In a robot vacuum the air duct to the fan is closed on one side by the back wall of the dust bin's bay, and each of the duct's two side walls needs a seal where its edge faces that wall. The edge is up to 2 mm thick and stands 1.1 to 1.4 mm off the bay's wall. Count upward from the top of a foam seal that lies across the foot of the joint: the bay's roof is at 27.4 mm, and a seal on that roof is 1.4 mm high once pressed. The duct is lowered in from above and holds a few hundred pascals of suction. 200,000 seals a year.

Both faces are mouldings with draft, so the gap varies by 0.3 mm along its length and a hard seal would leak at one end. Closed-cell foam 2 mm thick is squeezed by 30% in the wide part and 45% in the narrow one. It stays in contact all the way without much force on the walls.

The strip is 4 mm wide against an edge of 2 mm, which leaves about 1 mm on each side for hand placing.

Its length is 28.8 mm: the 27.4 mm up to the roof, plus 1.4 mm to meet the pressed seal on top. Without that last bit there would be a hole at the corner. The foam has its own adhesive and goes on the bay's wall first, so that the duct slides down against it. A rectangle wastes almost nothing on the die.

The part in FreeCAD (millimetres):

```python
"""Duct gasket. Down the back of the bay, where a side wall of the duct meets it. Drawn lying on the bay's wall at z = 0: y = 0 is the bay's roof, and y runs down to the seal at the foot."""

import FreeCAD as App
import Part
from FreeCAD import Vector

WALL = 2
ROOF = 48
ROOF_TOP = ROOF + WALL
GASKET_W, SEAL_T, SEAL_GAP = 4, 2, 1.4  # closed-cell EPDM foam; in a gap of SEAL_GAP it is squeezed by 30%, at about 30 kPa
FAN_SOLE = 22

length = ROOF_TOP - FAN_SOLE - SEAL_T + 2 * SEAL_GAP
result = Part.makeBox(GASKET_W, length, SEAL_T, Vector(-GASKET_W / 2, -SEAL_GAP, 0))
Part.show(result)
```
